- Hand nut that locks an earthing clamp on its work, without tools and with gloves on.
- Runs on a fixed M8 × 1.25 stainless screw. Datum: the nut's bearing face. With the jaws shut the screw's end stands 23 mm above it.
- It presses on a flat washer, 8.4 mm bore and 17 mm outside.
- It must back off 12.2 mm to free the jaws, with at least 6.5 mm of thread still engaged.
- Fingers should reach 2 Nm; the screw then pulls with up to 1,700 N.
- More than 10 mm from the axis, keep the first 2 mm above the bearing face free for a passing screw head.
- Anti-seize paste on thread and face. Rain, solvents.
- 6,000 a year.

The hub is 23 mm high, so it covers the screw when locked and no thread stands out to catch a glove. Tapped right through, it still has 23 − 12.2 = 10.8 mm of thread engaged when the jaws are free to open fully. 

For 2 Nm the wings span 48 mm: with the fingers' push 40 mm apart, each side needs 50 N. The wings are 5 mm thick with rounded edges, and three ribs on each face, 0.8 mm proud, give a wet glove some hold. Their lower edges rise from 4 mm at the axis to 9 mm at the tips, so they pass over the screw head.

The hub is 14 mm across, and its foot lies wholly on the washer.

Investment casting in 304 stainless gives wings, ribs and hub in one piece with no coating to wear off. Only the threaded hole is drilled and tapped afterwards.

The model, in FreeCAD:

```python
"""Wing nut."""

import FreeCAD as App
import Part
from FreeCAD import Vector

M8 = 8
HUB_D, HUB_H, HUB_ROUND, HUB_BLEND = 14, 23, 1.2, 1.5
WING_SPAN, WING_ROOT, WING_TIP, WING_CORNER = 48, (4, 21.3), (9, 20.5), 3  # root and tip: lower and upper edge
WING_T, WING_ROUND = 5, 1.2
RIBS, RIB_FIRST, RIB_PITCH, RIB_R, RIB_RISE, RIB_Z, RIB_L = 3, 13.5, 3.8, 1.6, 0.8, 14.3, 9.5


def wing_casting():
    outline = [
        Vector(x, -WING_T / 2, z)
        for x, z in [(0, WING_ROOT[0]), (WING_SPAN / 2, WING_TIP[0]), (WING_SPAN / 2, WING_TIP[1]), (0, WING_ROOT[1])]
    ]
    wing = Part.Face(Part.makePolygon(outline + outline[:1])).extrude(Vector(0, WING_T, 0))
    corners = [e for e in wing.Edges if e.BoundBox.YLength > 0.1 and e.BoundBox.XMin > 0.1]
    wing = wing.makeFillet(WING_CORNER, corners)
    rims = [e for e in wing.Edges if e.BoundBox.YLength < 0.1 and e.BoundBox.XMax > 0.1]
    wing = wing.makeFillet(WING_ROUND, rims)

    sunk = WING_T / 2 + RIB_RISE - RIB_R
    rib = Part.makeCylinder(RIB_R, RIB_L, Vector(0, 0, -RIB_L / 2))
    rib = rib.makeFillet(RIB_R - 0.1, [e for e in rib.Edges if isinstance(e.Curve, Part.Circle)])
    for k in range(RIBS):
        for side in (1, -1):
            wing = wing.fuse(rib.translated(Vector(RIB_FIRST + k * RIB_PITCH, side * sunk, RIB_Z)))
    blades = wing.fuse(wing.mirror(Vector(0, 0, 0), Vector(1, 0, 0)))
    hub = Part.makeCylinder(HUB_D / 2, HUB_H)
    hub = hub.makeFillet(HUB_ROUND, [e for e in hub.Edges if e.BoundBox.ZMin > HUB_H - 0.1])

    # the seams between hub and blades, one closed loop on each side
    r, y = HUB_D / 2 + 0.2, WING_T / 2 + 0.2
    low, high = WING_ROOT[0] + 0.5, WING_ROOT[1] + 0.1
    right = App.BoundBox(r - 1.2, -y, low, r, y, high)
    left = App.BoundBox(-r, -y, low, 1.2 - r, y, high)
    body = blades.fuse(hub)
    seams = [e for e in body.Edges if right.isInside(e.BoundBox) or left.isInside(e.BoundBox)]
    return body.makeFillet(HUB_BLEND, seams)


casting = wing_casting()
wing = casting.cut(Part.makeCylinder(M8 / 2, HUB_H + 2, Vector(0, 0, -1)))

result = wing
Part.show(result)
```
